This link joins a welding robot's shoulder and elbow. Heights are from the shoulder axis, "out" from the plane of both reducers' output faces.

- The axes are 590 apart. The spigots, 118 (shoulder) and 100 (elbow) across, may enter 3. M8 threads in three clusters, the first toward the other axis: shoulder, radius 45 at ±8.7° and ±26°, 29.5 at ±16°; elbow, 42.5 at ±9.3° and ±28°.
- Frame and elbow sweep to 2 mm inside the plane, but only beyond radius 84 (shoulder) and 69 (elbow).
- Four stop blocks, 38 x 21 x 36, sit on the inner side, each held by one M5 screw through its middle. Their struck faces are ±33° from the arm's line at radius 103 (shoulder) and ±30° at 91 (elbow).
- Cable clamps: M8 at ±31, heights 246 and 440, 57 out. Buffer: M5, 59 ahead, heights 400 and 432, 19 out. Earth terminal: M5 on the arm's line, height 398, 57 out, on bare iron. Each hub has a zero mark straight ahead of its axis.
- Peak torque 1,200 N m (shoulder), 610 (elbow). 500 N hangs about 120 inside. Stiffness matters most.
- 600 a year.

The hanging load sits about 147 mm to the side of the arm's middle, so it twists the arm with some 74 N m whenever the arm lies level. An open channel would wind up under that. I make a closed box, 53 deep and tapering from 136 to 106 wide, with 7 mm walls. At 1,200 N m it bends at about 20 MPa, so stiffness sets the section.

Ductile iron is stiffer than aluminium in the same room, and a sand casting brings hubs, lugs and bosses in one piece. One core forms the hollow. A slot in the outer face and two 44 mm ports in the back let it be held and cleaned out.

Each hub is bored for its spigot, with 24.5 mm of iron under the M8 heads. The arm's back lies 1 mm outside the joint plane, which leaves 3 mm to the parts that sweep past. Under the stop lugs it is 12 thick, since the blows arrive there.

The part in CadQuery (millimetres):

```python
"""Lower arm, upright: z = 0 is the shoulder axis and +X is ahead. The plane of the output faces is y = -97, and out is toward -Y."""

import math
import cadquery as cq

LOWER_ARM = 590
DRAFT = 1.2
STOCK = 2.5
BLOCK_W = 38
BLOCK_H = 21
BLOCK_L = 36
MARK_W = 2
MARK_L = 9
PITCH = {2.5: 0.45, 3: 0.5, 4: 0.7, 5: 0.8, 6: 1, 8: 1.25, 10: 1.5, 12: 1.75, 16: 2}
CLEAR = {2.5: 2.9, 3: 3.4, 4: 4.5, 5: 5.5, 6: 6.6, 8: 9, 16: 18}
SPOT_FACE = {2.5: 5, 3: 6, 4: 7.5, 5: 10, 6: 11, 8: 14.5, 16: 32}


def polar(r, angles, centre=(0, 0)):
    return tuple((centre[0] + r * math.cos(math.radians(a)), centre[1] + r * math.sin(math.radians(a))) for a in angles)


def spun(spots, angle, centre=(0, 0)):
    c, s = math.cos(math.radians(angle)), math.sin(math.radians(angle))
    return tuple((centre[0] + u * c - v * s, centre[1] + u * s + v * c) for u, v in spots)


def point(axis, spot, s):
    """A spot across an axis is (y, z) for X, (x, z) for Y and (x, y) for Z; s lies along it."""
    u, v = spot
    return {"X": (s, u, v), "Y": (u, s, v), "Z": (u, v, s)}[axis]


def plane(axis, s):
    return cq.Workplane({"X": "YZ", "Y": "XZ", "Z": "XY"}[axis], origin=point(axis, (0, 0), s))


class Bolts:
    """A pattern of screws: their heads bear on `seat`, and their threads begin at `face`."""

    def __init__(self, axis, spots, size, length, seat, face):
        self.axis, self.spots, self.size = axis, spots, size
        self.seat, self.face = seat, face
        self.way = math.copysign(1, face - seat)
        self.floor = seat + self.way * (length + 3.5 * PITCH[size])

    def clearance(self):
        return rods(self.axis, self.spots, CLEAR[self.size], self.seat - self.way * 4, self.face + self.way * 0.01)

    def spot_faces(self, depth):
        return rods(self.axis, self.spots, SPOT_FACE[self.size], self.seat - self.way * depth, self.seat)

    def tapped(self, floor=None):
        return rods(self.axis, self.spots, self.size, self.face, self.floor if floor is None else floor)


class Mark:
    """A zero mark, milled from one spot to another; the two marks of an axis line up at its zero."""

    def __init__(self, axis, spots, top, floor):
        self.axis, self.spots, self.top, self.floor = axis, spots, top, floor

    def groove(self):
        return prism(self.axis, slot(self.spots, MARK_W), self.top + math.copysign(1, self.top - self.floor), self.floor)


class Reducer:
    """A three-crank cycloidal reducer: its output face at z = 0, the motor above it."""

    def __init__(self, carrier, cluster):
        self.carrier, self.cluster = carrier, cluster

    def carrier_spots(self, turn=0):
        return tuple(s for k in range(3) for s in spun(self.cluster, turn + 120 * k))


class Stop:
    """Two stop blocks, back to back on a lug behind the lower arm; their faces are radial to the axis."""

    def __init__(self, z, middle, spread, r, root):
        self.z, self.middle, self.r = z, middle, r
        self.spread = spread  # from the middle to a face, in degrees
        self.root = root  # where the draft of the faces that they meet begins

    def face(self, way):
        return self.middle + way * self.spread

    @property
    def flank(self):
        return BLOCK_L - (self.root - ARM_BACK) * math.tan(math.radians(DRAFT))

    def lug(self):
        return [(*spun([(self.r + way * s * (BLOCK_W / 2 + 2), -way * self.flank)], self.face(way), (0, self.z))[0], 2) for way in (1, -1) for s in (-1, 1)]

    def places(self):
        return [
            cq.Location((0, 0, self.z))
            * cq.Location((0, 0, 0), (0, 1, 0), -self.face(way))
            * cq.Location((self.r, ARM_BACK, -way * self.flank))
            * cq.Location((0, 0, 0), (1, 0, 0), -way * DRAFT)
            * cq.Location(cq.Plane((0, BLOCK_H / 2, 0), (1, 0, 0), (0, 0, way)))
            for way in (1, -1)
        ]


MAIN = Reducer(118, polar(45, (64, 81.3, 98.7, 116)) + polar(29.5, (74, 106)))
THIRD = Reducer(100, polar(42.5, (62, 80.7, 99.3, 118)))
PILOT = 3
HUB_FACE = -97  # both output faces that carry the lower arm
STOP_2 = Stop(0, 90, 33, 103, 0)
ARM_PARTING, ARM_NEAR, ARM_BACK, ARM_WALL = -108, -151, -98, 7
ARM_HALF = ((20, 68), (578, 53))  # height, half width
ARM_HUB, ARM_SEAT, ARM_HUB_D = -123, -121.5, (134, 138)
POCKET_2, POCKET_3 = (0, 38), (0, LOWER_ARM - 38)
ARM_SLOT, ARM_PORTS, ARM_HOLD_D = (305, 98, 36), (170, 400), 6.75
STOP_3, LUG_WALL = Stop(LOWER_ARM, 270, 30, 91, -53), 12  # the arm's back is this thick under each lug
MARKS_ARM = [Mark("Y", ((d / 2 + 4, z), (d / 2 - 1.5, z)), ARM_HUB, ARM_HUB + MARK_L) for z, d in zip((0, LOWER_ARM), ARM_HUB_D)]
CARRIER_2 = Bolts("Y", MAIN.carrier_spots(), 8, 40, ARM_SEAT, HUB_FACE)
CARRIER_3 = Bolts("Y", spun(THIRD.carrier_spots(180), 0, (0, LOWER_ARM)), 8, 40, ARM_SEAT, HUB_FACE)
BRACKET_SEAT = ARM_NEAR - 3
BRACKET_T = 3
BRACKET_HOLES = 31
CLAMPS = (246, 440)  # height of a bracket's foot
BRACKET_BOLTS = Bolts("Y", tuple((s * BRACKET_HOLES, z) for z in CLAMPS for s in (-1, 1)), 8, 16, BRACKET_SEAT - BRACKET_T, BRACKET_SEAT)
ARM_EARTH = Bolts("Y", ((0, 398),), 5, 10, BRACKET_SEAT - 1, BRACKET_SEAT)  # on the bare top of a boss, behind the cables
BUFFER_AT = (-116, 416)
BUFFER_SEAT = 59
BUSH_L = 3.5
BUFFER_BOLTS = Bolts("X", tuple((BUFFER_AT[0], BUFFER_AT[1] + s * 16) for s in (-1, 1)), 5, 12, BUFFER_SEAT + BUSH_L + 1, BUFFER_SEAT)
BLOCK_BOLT = Bolts("Z", ((0, 0),), 5, 12, BUSH_L + 1, 0)


def bends(points):
    """Each corner of an outline: its place, the ways to its neighbours, half its angle and its radius."""
    for before, here, after in zip([points[-1], *points], points, [*points[1:], points[0]]):
        p = cq.Vector(*here[:2])
        a, b = (cq.Vector(*before[:2]) - p).normalized(), (cq.Vector(*after[:2]) - p).normalized()
        yield p, a, b, a.getAngle(b) / 2, here[2] if len(here) > 2 else 0


def outline(workplane, points):
    """A closed outline through (u, v), or (u, v, radius) where a corner is rounded."""
    path = workplane
    for i, (p, a, b, half, r) in enumerate(bends(points)):
        start = p + a * (r / math.tan(half))
        path = path.lineTo(start.x, start.y) if i else path.moveTo(start.x, start.y)
        if r:
            path = path.threePointArc(p + (a + b).normalized() * (r / math.sin(half) - r), p + b * (r / math.tan(half)))
    return path.close()


def narrowed(points, by):
    """A convex outline with all its sides moved in."""
    moved = []
    for p, a, b, half, r in bends(points):
        q = p + (a + b).normalized() * (by / math.sin(half))
        moved.append((q.x, q.y, max(r - by, 0)))
    return moved


def rect(u0, u1, v0, v1, r=0):
    return ((u0, v0, r), (u1, v0, r), (u1, v1, r), (u0, v1, r))


def around(centre, du, dv, r=0):
    u, v = centre
    return rect(u - du, u + du, v - dv, v + dv, r)


def both_sides(half):
    """An outline from one half of it, mirrored in u."""
    return (*half, *((-u, *rest) for u, *rest in half[::-1]))


def slot(spots, wide):
    """The outline of a slot along u or v, between two spots."""
    (u0, u1), (v0, v1), r = *(sorted(pair) for pair in zip(*spots)), wide / 2
    return rect(u0 - r, u1 + r, v0 - r, v1 + r, r - 0.01)


def prism(axis, points, start, end, draft=0):
    """An outline extruded along an axis; it narrows by the draft toward its end."""
    base = outline(plane(axis, start), points)
    if draft:
        tip = outline(plane(axis, end), narrowed(points, abs(end - start) * math.tan(math.radians(draft))))
        return cq.Workplane(obj=cq.Solid.makeLoft([base.val(), tip.val()]))
    return base.extrude(start - end if axis == "Y" else end - start)


def turned(axis, profile, spot=(0, 0)):
    """A closed profile of (diameter, place along the axis[, corner radius]), revolved."""
    along = cq.Vector(*point(axis, (0, 0), 1))
    across = cq.Vector(*point(axis, (1, 0), 0))
    section = cq.Workplane(cq.Plane(point(axis, spot, 0), across, across.cross(along)))
    return outline(section, [(d / 2, *rest) for d, *rest in profile]).revolve(360, (0, 0), (0, 1))


def rod(axis, spot, d, start, end, draft=0, edge=0):
    tip = d - 2 * abs(end - start) * math.tan(math.radians(draft))
    return turned(axis, ((0, start), (d, start), (tip, end, edge), (0, end)), spot)


def rods(axis, spots, d, start, end, draft=0, edge=0):
    return cq.Workplane().newObject([rod(axis, s, d, start, end, draft, edge).val() for s in spots])


def mouth(axis, spot, d, face, way, c=0.5):
    """The lead-in of a bore that goes in from a face."""
    return turned(axis, ((0, face - way * 0.5), (d + 2 * c + 1, face - way * 0.5), (d - 1, face + way * (c + 0.5)), (0, face + way * (c + 0.5))), spot)


def above(axis, s, way=1):
    """All that a facing cut at s takes away."""
    return prism(axis, rect(-1000, 1000, -1000, 1000), s, s + way * 30)


def lofted(axis, sections):
    """A ruled loft through (place along the axis, outline)."""
    return cq.Workplane(obj=cq.Solid.makeLoft([outline(plane(axis, s), points).val() for s, points in sections], True))


def arm_section(z, inset=0, near=ARM_NEAR):
    """An eight-sided box with draft from the parting; its width tapers toward the elbow."""
    (z0, h0), (z1, h1) = ARM_HALF
    half, near, back = h0 + (h1 - h0) * (z - z0) / (z1 - z0) - inset, near + inset, ARM_BACK - inset
    bevel = min(15, (ARM_PARTING - near) / 2.4) - inset / 2
    return both_sides(((half - 1, back, 1.5), (half, ARM_PARTING), (half - 1, near + bevel, 4), (half - 1 - 1.25 * bevel, near, 4)))


def lower_arm_skin():
    (z0, _), (z1, _) = ARM_HALF
    skin = lofted("Z", ((z0, arm_section(z0, near=ARM_HUB + 1)), (z0 + 9, arm_section(z0 + 9)), (z1 - 9, arm_section(z1 - 9)), (z1, arm_section(z1, near=ARM_HUB + 1))))
    for z, d in zip((0, LOWER_ARM), ARM_HUB_D):
        skin = skin.union(turned("Y", ((0, HUB_FACE + PILOT + STOCK), (d - 1.5, HUB_FACE + PILOT + STOCK), (d, ARM_PARTING), (d - 1.5, ARM_HUB, 5), (0, ARM_HUB)), (0, z)))
    skin = (
        skin.union(rod("Y", POCKET_2, 80, ARM_HUB + 2, ARM_NEAR + 1.5, 11, 2))
        .union(rod("Y", (0, LOWER_ARM - 4), 76, ARM_HUB + 2, ARM_NEAR + 3, 24, 8))
        .cut(rods("Y", (POCKET_2, POCKET_3), 62, ARM_NEAR - 5, ARM_HUB, 5, 2))
        .union(rods("Y", BRACKET_BOLTS.spots, 24, ARM_NEAR + 10, BRACKET_SEAT - 1.5, 5))
        .union(rods("Y", ARM_EARTH.spots, 14, ARM_NEAR + 2, ARM_EARTH.face - 1.5, 5))
    )
    for stop in (STOP_2, STOP_3):
        skin = skin.union(prism("Y", stop.lug(), ARM_BACK, ARM_BACK + BLOCK_H, DRAFT))
    for end in (ARM_BACK - 0.5, ARM_NEAR + 17):
        skin = skin.union(prism("Y", rect(44, BUFFER_SEAT + STOCK, BUFFER_AT[1] - 34, BUFFER_AT[1] + 34, 3), ARM_PARTING, end, 2))
    return skin


def lower_arm_rooms():
    z, long, wide = ARM_SLOT
    rooms = lofted("Z", [(s, arm_section(s, ARM_WALL)) for s in (78, LOWER_ARM - 78)])
    rooms = rooms.cut(rods("Y", BRACKET_BOLTS.spots, 22, ARM_NEAR, ARM_NEAR + 17, 8))
    for stop in (STOP_2, STOP_3):
        middle = polar(stop.r, (stop.middle,), (0, stop.z))[0]
        rooms = rooms.cut(plane("Y", ARM_BACK).center(*middle).rect(140, 72).extrude(LUG_WALL).faces("<Y").edges().fillet(4))
    return (
        rooms.cut(prism("Y", rect(40, 70, BUFFER_AT[1] - 26, BUFFER_AT[1] + 26, 5), BUFFER_AT[0] - 8, ARM_BACK))
        .union(prism("Y", around((0, z), wide / 2, long / 2, wide / 2 - 0.5), ARM_NEAR + 12, ARM_NEAR - 10))
        .union(rods("Y", [(0, s) for s in ARM_PORTS], 44, ARM_BACK - 12, ARM_BACK + 10))
    )


BLOCK_AT = STOP_2.places() + STOP_3.places()

arm = (
    lower_arm_skin()
    .cut(lower_arm_rooms())
    .cut(rods("Y", ((0, 0), (0, LOWER_ARM)), ARM_HUB_D[1] + 2, HUB_FACE + PILOT, HUB_FACE + 8))
    .cut(above("Y", BRACKET_SEAT, -1))
    .cut(prism("X", around(BUFFER_AT, 30, 40), BUFFER_SEAT, BUFFER_SEAT + 5))
)
for z, reducer, bolts in ((0, MAIN, CARRIER_2), (LOWER_ARM, THIRD, CARRIER_3)):
    arm = (
        arm.cut(rod("Y", (0, z), reducer.carrier, HUB_FACE, HUB_FACE + 8))
        .cut(mouth("Y", (0, z), reducer.carrier, HUB_FACE + PILOT, -1))
        .cut(bolts.clearance())
        .cut(bolts.spot_faces(34))
    )
arm = arm.cut(BRACKET_BOLTS.tapped(ARM_NEAR + 18)).cut(BUFFER_BOLTS.tapped())
for place in BLOCK_AT:
    arm = arm.cut(cq.Workplane(obj=BLOCK_BOLT.tapped().val().moved(place)))
for mark in MARKS_ARM:
    arm = arm.cut(mark.groove())
arm = arm.cut(ARM_EARTH.tapped(ARM_NEAR + ARM_WALL + 1))
arm = arm.cut(rods("Y", BRACKET_BOLTS.spots, ARM_HOLD_D, BRACKET_SEAT, ARM_BACK + 1))  # drilled on through, to hold it on the mill

result = arm
```
